- Carries motion from a motor's pinion to the shoulder wheel of a robot arm.
- Pinion: 21 teeth, 101 mm from this gear's axis. Wheel: 78 teeth, 20 mm wide, 158 mm away, almost opposite. Both module 2, 20°.
- It turns on a fixed 20 mm axle, on two 6004 ball bearings (20 × 42 × 12 mm), between a shoulder and a circlip 26 mm apart.
- Room in the gear case: 175 mm across.
- Peak tooth force 670 N at each mesh; 1,300 rpm; it reverses constantly, in fluid grease.
- Gear flanks can't be ground in this shop.
- 400 a year.

The centre distances settle the teeth: 101 − 21 = 80, and 158 − 78 = 80. The tip circle is 164 mm, inside the 175 mm room.

As the meshes lie almost opposite, their forces on this gear add: about 1.3 kN, shared by the two bearings. The outer rings turn under that load and would creep in a loose seat, so the 42 mm seats are ground 0.01 mm under size. A 2 mm rib between the seats sets the bearings apart and fills the axle's 26 mm exactly: 12 + 2 + 12. The hub is 26 mm long and 56 mm across, which leaves 7 mm round the rings.

The steel is 42CrMo4 tempered to 30 HRC and hobbed after the seats are ground, so no later heat treatment spoils the flanks. The face is 20 mm wide, like the wheel's. Six 25 mm holes take out nearly half a kilogram and still leave 13 mm under the teeth.

CAD program (CadQuery, mm):

```python
"""Idler."""

import math
import cadquery as cq

LEAD_IN = 0.5
TIGHT = 0.01  # a seat is this much under an outer ring that turns under its load
BEARINGS = {"6004": (20, 42, 12)}
MAIN_IDLER = (2, 80, 20)  # module, teeth, width
BACKLASH = 0.08
IDLER_RIB, IDLER_HUB, IDLER_HOLES = 2, 56, (104, 6, 25)


def polar(r, angle):
    return r * math.cos(math.radians(angle)), r * math.sin(math.radians(angle))


def flank(gear, r):
    """Half the angle that an involute tooth covers at radius r."""
    module, teeth, _ = gear
    pitch_r, pressure = module * teeth / 2, math.radians(20)
    here = math.acos(min(1, pitch_r * math.cos(pressure) / r))
    return math.degrees((math.pi * module / 2 - BACKLASH) / (2 * pitch_r) + math.tan(pressure) - pressure - math.tan(here) + here)


def toothed(gear):
    """The outline of a spur gear, with a tooth on +x."""
    module, teeth, face_width = gear
    pitch_r, step = module * teeth / 2, 360 / teeth
    tip, root = pitch_r + module, pitch_r - 1.25 * module
    low = max(pitch_r - 0.9 * module, pitch_r * math.cos(math.radians(20)))
    radii, foot = (low, (low + tip) / 2, tip), flank(gear, low)
    outline = cq.Workplane("XY", origin=(0, 0, -face_width / 2)).moveTo(*polar(low, -foot))
    for k in range(teeth):
        a = k * step
        rise, fall = ([polar(r, a + sign * flank(gear, r)) for r in radii] for sign in (-1, 1))
        gap = [polar(root + 0.06 * module, a + step / 2 + sign * (step / 2 - foot) * 0.55) for sign in (-1, 1)]
        outline = (
            outline.threePointArc(rise[1], rise[2])
            .lineTo(*fall[2])
            .threePointArc(fall[1], fall[0])
            .spline([gap[0], polar(root, a + step / 2), gap[1], polar(low, a + step - foot)], includeCurrent=True)
        )
    return outline.close()


seat, width = BEARINGS["6004"][1] - TIGHT, BEARINGS["6004"][2]
pcd, count, hole_d = IDLER_HOLES

hub = cq.Workplane("XY").cylinder(2 * width + IDLER_RIB, IDLER_HUB / 2).faces("|Z").edges().chamfer(1)

result = (
    toothed(MAIN_IDLER)
    .extrude(MAIN_IDLER[2])
    .faces(">Z")
    .workplane()
    .polarArray(pcd / 2, 0, 360, count)
    .hole(hole_d)
    .union(hub)
    # a bearing seat from each side, with the rib between them
    .faces(">Z")
    .workplane(origin=(0, 0, 0))
    .cboreHole(seat - 6, seat, width)
    .faces("<Z")
    .workplane(origin=(0, 0, 0))
    .cboreHole(seat - 6, seat, width)
    .faces(">Z or <Z")
    .edges(cq.selectors.RadiusNthSelector(0))
    .chamfer(LEAD_IN)
)
```
